A folding wing on a small drone needs a click at both ends of its 87° travel. Four springs per craft do this, 400,000 a year. Each should resist with about 0.08 N m.

Distances are from the fold axis. The wing's knuckle is a cylinder of 3.5 mm radius with two V grooves along it, 0.6 mm deep, sides at 45°. The chassis offers two supports that face the knuckle at 6.2 mm, with 23 mm clear between them and end stops 26.8 mm apart. A wall between supports and knuckle has its inner face at 4.7 mm, and a window 6.4 mm along the axis and 2.6 mm across it, midway between the supports. Ledges 2 mm below the axis carry the spring's ends. The spring may move away from the axis freely between the supports. It is dry there, nobody will grease it, and it stays loaded in storage.

It has to slide unlubricated and keep its force for years. Acetal does the first well and the second only in part. The spring is moulded in one piece, fed at one end so that the melt runs along the leaf.

A leaf 26.4 mm long and 1.2 mm thick lies on the two supports. It is 9 mm wide at the middle and tapers to 4 mm at the ends, because bending is greatest at the middle. I estimate 18 N/mm.

The nose is 6 mm long and 2.4 mm wide, with 45° flanks to match the grooves and a 0.5 mm tip radius. Its height gives 0.35 mm of preload in a groove, about 6 N, so the wing does not rattle. On the plain cylinder the leaf bends about 0.74 mm, or 13 N. At the nose's edge that makes 6.7 N × 8.5 mm / 2.16 mm³ = 26 MPa, and about half that at rest, which limits creep. Even so, acetal that is held bent loses about half its force in the first months: the preload falls from 6 N to about 3 N, which still presses the nose home. On the cylinder that leaves 13 − 3 = 10 N, so a click of 0.08 N m sinks to about 0.06 N m: after storage the part as drawn misses the brief. The leaf must become stainless spring strip, 0.3 mm thick, with the same outline and on the same supports, and the acetal nose moulded on through a hole in it, its tip where it is now. Stiffness goes with E t³, which makes about 20 N/mm, and the stress is 7.4 N × 8.5 mm / 0.135 mm³ = 470 MPa, where hard-rolled strip yields above 1000 MPa. The click torque is still to be tested, on new springs and on springs stored under load.

The part in build123d (millimetres):

```python
"""Detent spring. A leaf on two posts, its nose (+z) in the knuckle's cam. The nose is drawn by its preload into the notch.

Origin in the middle of the leaf's face toward the knuckle, 5 mm from the fold axis; x runs along that axis.
HINGE_Y (the fold axis) and DETENT_Y (that face) are measured from the craft's middle plane."""

from build123d import *

HINGE_Y = 22.5
KNUCKLE_R = 3.5
DETENT_L = 26.4
DETENT_SPAN = 23
DETENT_Y = 17.5
DETENT_W, DETENT_END, DETENT_T = 9, 4, 1.2  # the leaf is widest where it bends most: about 18 N/mm
NOSE_L, NOSE_W, NOSE_TIP, NOTCH, PRELOAD = 6, 2.4, 0.5, 0.6, 0.35  # detent nose and cam


def both_sides(half):
    """An outline from its +y half."""
    return half + [(x, -y) for x, y in reversed(half) if y]


high = HINGE_Y - KNUCKLE_R + NOTCH - DETENT_Y + PRELOAD
quarter = [(DETENT_L / 2, DETENT_END / 2), (DETENT_SPAN / 2 - 1, DETENT_END / 2), (NOSE_L / 2, DETENT_W / 2)]
with BuildPart() as spring:
    with BuildSketch() as leaf:
        Polygon(*both_sides(quarter + [(-x, y) for x, y in reversed(quarter)]), align=None)
        fillet(leaf.vertices(), 0.5)
    extrude(amount=-DETENT_T)
    with BuildSketch(Plane.YZ) as nose:
        Polygon((-NOSE_W / 2, 0), (NOSE_W / 2, 0), (NOSE_W / 2, high - NOSE_W / 2), (0, high), (-NOSE_W / 2, high - NOSE_W / 2), align=None)
        fillet(nose.vertices().sort_by(Axis.Y)[-1], NOSE_TIP)
    extrude(amount=NOSE_L / 2, both=True)

result = spring.part
```
